A blower in an air shower draws 380 m³/h through the front plate of its housing. We need the piece that leads this air smoothly into the turning wheel and keeps it from leaking back round the wheel's eye.

Measure from the front face of that plate, on the wheel's axis.

- The plate has a 258 opening, and four M4 threads on a radius of 139, 90° apart.
- The wheel's eye is 172 inside. Its rim lies 12.5 behind the plate's face and turns at 2800 rpm; it must never touch you.
- A flat finger guard lies on your front, under the same four screws.
- The piece comes off whenever the wheel does.

The air has passed only a prefilter, and is at -5 to 45 °C, at up to 85% humidity. Quantity: 480 a year, in a shop without a stamping press.

A smooth round mouth in thin sheet, 480 times a year and without a press, is a job for spinning: one simple former makes it. I take aluminium 5052, 1.0 thick, which spins readily and stands damp air uncoated. The bottom of the spun cup is cut out afterwards.

The throat is 162 inside, where the air moves at 0.106 / 0.0206 = 5.1 m/s. It ends about 15.2 behind the plate's face, so it dips 2.7 into the wheel's eye. That overlap makes air that leaks back turn a corner. The throat is 164 outside, which leaves 4 all round to the turning rim.

On the air side the mouth is rounded by 12, so the flow follows the wall instead of tearing off at an edge.

The flange is 296 across and laps the plate's opening by 19. It is flat, for the guard to lie on, and has four 4.5 holes for the M4 screws.

CAD program (CadQuery, mm):

```python
"""Inlet ring. A bell mouth that dips into the wheel's eye."""

import math
import cadquery as cq

THIN = 1.0
CLEAR = {3: 3.4, 4: 4.5, 5: 5.5, 6: 6.6, 10: 11}  # clearance holes by thread
INLET_D, INLET_THROAT, INLET_DEPTH, INLET_R, INLET_SCREW_R = 296, 162, 16, 11, 139

bore = INLET_THROAT / 2
throat = bore + THIN
bend = 3 * THIN  # outside radius of the bend at the lip
lip = -INLET_DEPTH + bend - math.sqrt(bend**2 - (bend - THIN) ** 2)

piece = (
    cq.Workplane("XZ")
    .moveTo(INLET_D / 2, 0)
    .lineTo(throat + INLET_R, 0)
    .tangentArcPoint((throat, -INLET_R), relative=False)
    .lineTo(throat, -INLET_DEPTH + bend)
    .tangentArcPoint((bore, lip), relative=False)
    .lineTo(bore, -INLET_R)
    .tangentArcPoint((throat + INLET_R, THIN), relative=False)
    .lineTo(INLET_D / 2, THIN)
    .close()
    .revolve(360, (0, 0), (0, 1))
)

screws = (
    cq.Workplane("XY")
    .polarArray(INLET_SCREW_R, 45, 360, 4)
    .circle(CLEAR[4] / 2)
    .extrude(2 * THIN, both=True)
)

result = piece.cut(screws)
```
